This ring joins a fume hose to the lid of a bench extractor, and the hose must push in by hand and stay. The lid, 2 mm thick, has a 74 mm opening with three lugs, 8.5 wide, holding 2.9 × 9.5 screws from below on a 61 mm circle, one at the rear. From the hose's lower end, its 0.35 mm wall forms a cuff 67.5 in bore for 14 mm, widens to 73 outside at 17 mm, and from 18 mm carries grooves 0.9 deep at 3 mm pitch, the first centred at 19.2. A pull on the hose can load the joint with 0.8 N·m before the box tips; the moulder has no collapsing cores, and makes 20,000 a year.

The hose is held twice: stretched over a spigot inside for the seal, and snapped behind a bead outside for the grip. The spigot is 12 high and tapers from 68.4, so it stretches the 67.5 cuff by 0.5 to 0.9 mm. A chamfer leads the cuff on.

The outer ring is 78 across and 26 high, with a 73.4 bore. Its 0.7 mm bead falls in the hose's second groove and catches about 0.5 mm a side. It is round and low, so it strips off the core once the cavity has let go of the outside.

Three bosses, 6.5 across and 9 high, take the screws. Tilted by 0.8 N·m about its far edge, 70 mm away, the collar loads one screw with 12 N at most. Flame-retardant ABS, injection moulded, suits both the snap and the irons nearby.

The part in OpenSCAD (millimetres):

```openscad
// Collar. The hose's cuff is stretched over a spigot, and a bead in the outer ring keeps it there.

$fn = 96;
ROUND_FN = 192;  // large radii
EDGE_FN = 48;  // small edge radii
eps = 0.01;

WALL = 2;
DRAFT = 1;
FINE_DRAFT = 0.5;  // polished walls, ribs and bores
PILOT_3 = 2.3;
COLLAR_D = 78;
COLLAR_H = 26;
COLLAR_EDGE_R = 0.6;
COLLAR_INLET_D = 63.5;
COLLAR_PCD = 61;
COLLAR_BOSS_D = 6.5;
COLLAR_BOSS_H = 9;
COLLAR_BORE = 73.4;
BEAD_R = 0.7;
SPIGOT_D = 68.4;  // stretches the cuff by 0.7, more than both can stray
SPIGOT_BORE = 64.4;
SPIGOT_H = 12;
SPIGOT_CHAMFER = 0.9;
NECK_RIB = [[0.9, 0.6], [0.9, 1.8], [0, 2.4], [0, 3]];
COLLAR_CUFF = 18;

// A drafted hole for a thread-forming screw: widest at z = 0, and d across at half its depth.
module pilot(d, depth) {
    lean = (depth / 2 + eps) * tan(FINE_DRAFT + 0.1);
    translate([0, 0, -eps])
        cylinder(h = depth + 2 * eps, r1 = d / 2 + lean, r2 = d / 2 - lean);
}

module collar_screws() {
    for (angle = [90, 210, 330])
        rotate(angle) translate([COLLAR_PCD / 2, 0]) children();
}

// The air opening of lid and collar, with three lugs for their screws
module inlet(d) {
    difference() {
        circle(d = d, $fn = ROUND_FN);
        collar_screws()
            hull() {
                circle(d = COLLAR_BOSS_D + WALL);
                translate([10, 0]) circle(d = COLLAR_BOSS_D + WALL);
            }
    }
}

slope = tan(FINE_DRAFT);
outside = COLLAR_D / 2;
bore = COLLAR_BORE / 2;
lean = COLLAR_H * slope;

module ring() {
    below = 2 * COLLAR_EDGE_R;  // keeps the lower corners sharp when the rim is rounded
    intersection() {
        offset(r = COLLAR_EDGE_R, $fn = EDGE_FN) offset(delta = -COLLAR_EDGE_R)
            polygon([
                [-below, -below],
                [outside - lean - below * slope, -below],
                [outside, COLLAR_H],
                [bore, COLLAR_H],
                [bore - lean, WALL],
                [-below, WALL]
            ]);
        square([outside + 1, COLLAR_H + 1]);
    }
    translate([bore, WALL + COLLAR_CUFF + NECK_RIB[3][1] + NECK_RIB[2][1] / 2])
        circle(BEAD_R, $fn = EDGE_FN);  // snaps into the neck's second groove
}

module spigot() {
    width = (SPIGOT_D - SPIGOT_BORE) / 2;
    inset = SPIGOT_H * tan(DRAFT);
    translate([SPIGOT_BORE / 2, WALL])
        polygon([
            [0, -eps],
            [width, -eps],
            [width, 0],
            [width - inset + SPIGOT_CHAMFER * sin(DRAFT), SPIGOT_H - SPIGOT_CHAMFER * cos(DRAFT)],
            [width - inset - SPIGOT_CHAMFER, SPIGOT_H],
            [inset, SPIGOT_H],
            [0, 0]
        ]);
}

module boss() {
    height = COLLAR_BOSS_H - WALL;
    translate([0, 0, WALL - eps])
        cylinder(h = height + eps, r1 = COLLAR_BOSS_D / 2, r2 = COLLAR_BOSS_D / 2 - height * tan(DRAFT));
}

module collar() {
    difference() {
        union() {
            rotate_extrude($fn = ROUND_FN) {
                ring();
                spigot();
            }
            collar_screws() boss();
        }
        translate([0, 0, -eps])
            linear_extrude(WALL + 2 * eps) inlet(COLLAR_INLET_D);
        collar_screws() pilot(PILOT_3, COLLAR_BOSS_H);
    }
}

collar();
```
